People lift this 2 kg motor by its signal lead, so the little cover where that lead enters must take the 20 N pull and keep hose water out. It stands on a flat seat 23 mm wide; from the seat's centre, x runs to the motor's rear and y across, and there are pilot holes for 2.5 x 16 mm tapping screws at (-6, 7.8) and (6, -7.8), 8 mm of thread deep, and an 8 mm wire hole at (3.2, 0). The 5.5 mm lead leaves towards -y at x = -4, 5 mm up, through a rubber grommet 7.8 mm across and 4.8 mm long whose outer end is at y = -12.5; its seal closes from 1.2 to 0.9 mm, a 7 mm collar grips the jacket inside, height is limited to 15 mm, and the yearly need is 60,000.

The pull should end in the cover, not in the rubber. So a second wall, 1.8 mm thick, stands behind the grommet, with a notch 0.2 mm wider than the lead. The 7 mm collar cannot pass it and bears on it.

Both notches are open at the bottom. The clamp therefore drops over a finished lead, and the mould needs no slide. The grommet's notch is 0.2 mm smaller all round, which squeezes the rubber.

Glass-filled PBT suits the thin walls and the screw load. Two round feet under the screws land on the seat and stop the seal at 0.9 mm, however hard the screws are driven. The heads sit in pockets with their floor 8 mm up, which leaves 8 mm of a 16 mm screw below the seat. The pockets run out through the sides, so water drains from them. Overall it is 20.4 x 23 x 11.5 mm, with 2 degrees of draft.

The part in CadQuery (millimetres):

```python
"""Encoder lead clamp."""

from math import cos, radians, sin, tan
import cadquery as cq

ROOT_R = 0.8
MOULD_DRAFT = 0.5
GASKET_SQUEEZED = 0.9
COVER_W = 24.2
COVER_H = 13
COVER_EDGE_R = 0.5
COVER_SCREW_Y = 8
CLAMP_FLOOR = 8
SCREW_POCKET_R = 3.1
POCKET_DRAFT = 2
COVER_WALL = 1.8
COVER_COLUMN_R = 4
COVER_HOLE = 2.9
STOP_D = 4.8
CLAMP_L = 20.4
CLAMP_W = 23
CLAMP_H = 11.5
CLAMP_DRAFT = 2
CLAMP_CHAMFER = (4, 2.5)
CLAMP_SCREW = (6, 7.8)
CLAMP_LEAD_AT = -4
SIGNAL_D = 5.5
LEAD_Z = 5
SIGNAL_GROMMET = (7.8, 4.8)
GROMMET_PROUD, GROMMET_SQUEEZE = 1, 0.2
SADDLE_T, SADDLE_PLAY = 1.8, 0.2

CLAMP_SCREWS = [(-CLAMP_SCREW[0], CLAMP_SCREW[1]), (CLAMP_SCREW[0], -CLAMP_SCREW[1])]


def screw_pockets(screws, radius, z, run_out=(0, 0)):
    """A pocket over each screw, open to the flank; run_out opens it along x too."""
    pockets = cq.Workplane()
    reach = 2 * COVER_SCREW_Y
    for (x, y), out in zip(screws, run_out):
        profile = (
            cq.Sketch()
            .rect(2 * radius + abs(out) * reach, 2 * radius + reach)
            .vertices()
            .fillet(radius - 0.2)
        )
        centre = (x + out * reach / 2, y + reach / 2 * y / abs(y), z)
        pockets.add(
            cq.Workplane("XY", origin=centre)
            .placeSketch(profile)
            .extrude(COVER_H, taper=-POCKET_DRAFT)
        )
    return pockets


def arch(width, centre, plane):
    """A round top on upright sides that lean in a little."""
    r, lean = width / 2, radians(2 * POCKET_DRAFT)
    foot = r / cos(lean) + centre * tan(lean)
    side, shoulder = r * cos(lean), centre + r * sin(lean)
    return (
        cq.Workplane(plane)
        .moveTo(side, shoulder)
        .threePointArc((0, centre + r), (-side, shoulder))
        .lineTo(-foot, 0)
        .lineTo(foot, 0)
        .close()
    )


def cover_room(inside, screws, floor, run_out, wall):
    """What the core forms in a cover: the room between the screw columns and inner walls, and the holes through the columns."""
    hole = cq.Solid.makeCone(COVER_HOLE / 2 + 0.1, COVER_HOLE / 2, floor)
    return (
        inside.edges("not <Z")
        .fillet(ROOT_R)
        .cut(wall)
        .cut(screw_pockets(screws, SCREW_POCKET_R + COVER_WALL - 0.3, floor - COVER_WALL, run_out))
        .cut(screw_pockets(screws, COVER_COLUMN_R, 0))
        .union(cq.Workplane("XY").pushPoints(screws).eachpoint(lambda loc: hole.moved(loc)))
    )


def saddle(y, grommet):
    """A second wall behind a grommet. The lead passes through its notch, and the lead's collar bears on it."""
    middle = y + (grommet[1] + collar_at(grommet)) / 2
    foot = SADDLE_T / 2
    head = foot + COVER_H * tan(radians(MOULD_DRAFT))
    return (
        cq.Workplane("YZ")
        .polyline([(middle - foot, 0), (middle + foot, 0), (middle + head, COVER_H), (middle - head, COVER_H)])
        .close()
        .extrude(COVER_W, both=True)
    )


def collar_at(grommet):
    """How far a collar lies behind the outer end of its grommet."""
    return grommet[1] + SADDLE_T + SADDLE_PLAY


def cover_shell(outside, screws, floor, run_out):
    """The outside of a cover: a pocket over each screw, and under it a foot that limits the squeeze of the seal."""
    return (
        outside.edges("not <Z")
        .fillet(COVER_EDGE_R)
        .cut(screw_pockets(screws, SCREW_POCKET_R, floor, run_out))
        .union(cq.Workplane("XY").pushPoints(screws).circle(STOP_D / 2).extrude(GASKET_SQUEEZED))
    )


def clamp_block(inset):
    half_l, half_w, top, lean = CLAMP_L / 2 - inset, CLAMP_W / 2 - inset, CLAMP_H - inset, tan(radians(CLAMP_DRAFT))
    low = top - CLAMP_CHAMFER[1] + 0.3 * inset
    end_view = [(-half_w, 0), (half_w, 0), (half_w - lean * top, top), (CLAMP_CHAMFER[0] - 0.7 * inset - half_w, top), (lean * low - half_w, low)]
    side_view = [(-half_l, 0), (half_l, 0), (half_l - lean * top, top), (lean * top - half_l, top)]
    above_seal = cq.Workplane("XY", origin=(0, 0, GASKET_SQUEEZED)).box(
        2 * CLAMP_L, 2 * CLAMP_W, 2 * CLAMP_H, centered=(True, True, False)
    )
    return (
        cq.Workplane("YZ")
        .polyline(end_view)
        .close()
        .extrude(CLAMP_L, both=True)
        .intersect(cq.Workplane("XZ").polyline(side_view).close().extrude(CLAMP_W, both=True))
        .intersect(above_seal)
    )


SIGNAL_GROMMET_Y = -CLAMP_W / 2 - GROMMET_PROUD
SIGNAL_GROMMET_PLANE = cq.Plane(origin=(CLAMP_LEAD_AT, SIGNAL_GROMMET_Y, 0), xDir=(-1, 0, 0), normal=(0, 1, 0))


def clamp_room():
    room = cover_room(clamp_block(COVER_WALL), CLAMP_SCREWS, CLAMP_FLOOR, [-1, 1], saddle(SIGNAL_GROMMET_Y, SIGNAL_GROMMET))
    grommet = arch(SIGNAL_GROMMET[0] - 2 * GROMMET_SQUEEZE, LEAD_Z, SIGNAL_GROMMET_PLANE).extrude(SIGNAL_GROMMET[1])
    lead = arch(SIGNAL_D + SADDLE_PLAY, LEAD_Z, SIGNAL_GROMMET_PLANE).extrude(collar_at(SIGNAL_GROMMET))
    return room.union(grommet).union(lead)


result = cover_shell(clamp_block(0), CLAMP_SCREWS, CLAMP_FLOOR, [-1, 1]).cut(clamp_room())
```
